To tighten a drive chain, a 27.5 kg gear motor has to move 30 mm up and down on a 10 mm plate that leans 20 degrees, and this part joins the two; 80 a year are needed. Seen from the motor's shaft axis, the motor has a 200 mm round flange with a 130 mm spigot 3.5 mm proud and four M10 threads on a 165 mm circle at 45 degrees, while the plate has four upright slots for M10 bolts, 200 mm apart across and 160 mm apart in height, worked from the side away from the motor. A jack screw pushes down from above on the shaft's centre line, 8.5 mm off the plate, and the chain pulls upward with up to 3.9 kN, 58 mm in front of the motor's flange.

The part must lie flat on the plate and slide, so nothing may stand out on that side. I make it a 12 mm S235 plate, laser-cut, 240 × 210 mm, with four countersunk M10 screws into the motor's flange.

The clamp bolts thread into the slide itself, since nuts behind it would be hard to reach beside the motor. Their holes lie 128 mm from the shaft axis, clear of the 100 mm flange radius, and 12 mm gives full M10 threads. The chain's pull tilts the motor with at most 3.9 kN × 58 mm = 226 N m, which adds about 0.7 kN to each of two bolts.

A 130.4 mm hole centres the motor's spigot. Six millimetres of metal remain between it and the countersinks. The upper edge is straight, and the jack screw bears on it within the 12 mm thickness for most of its tip.

The part in build123d (millimetres):

```python
"""Motor slide. The gear motor's flange lies on z = 0."""

import math
from build123d import *

M10_HOLE = 11
M10_SINK = 22.4
SLIDE = (240, 210, 12)
SLIDE_BOLTS = (200, 160)
GEAR_PCD = 165
GEAR_SPIGOT = (130, 3.5)
GEAR_PLAY = 0.4


def pair(distance):
    return (-distance / 2, distance / 2)


def on_circle(d, count, start=45):
    return [(d / 2 * math.cos(a), d / 2 * math.sin(a)) for a in (math.radians(start + k * 360 / count) for k in range(count))]


GEAR_BOLTS = on_circle(GEAR_PCD, 4)
SLIDE_THREADS = [(x, y) for x in pair(SLIDE_BOLTS[0]) for y in pair(SLIDE_BOLTS[1])]

with BuildPart() as slide:
    with BuildSketch():
        RectangleRounded(*SLIDE[:2], 8)
        Circle((GEAR_SPIGOT[0] + GEAR_PLAY) / 2, mode=Mode.SUBTRACT)
        with Locations(*SLIDE_THREADS):
            Circle(5, mode=Mode.SUBTRACT)
    extrude(amount=SLIDE[2])
    with Locations(*[(x, y, SLIDE[2]) for x, y in GEAR_BOLTS]):
        CounterSinkHole(M10_HOLE / 2, M10_SINK / 2, counter_sink_angle=90)

result = slide.part
```
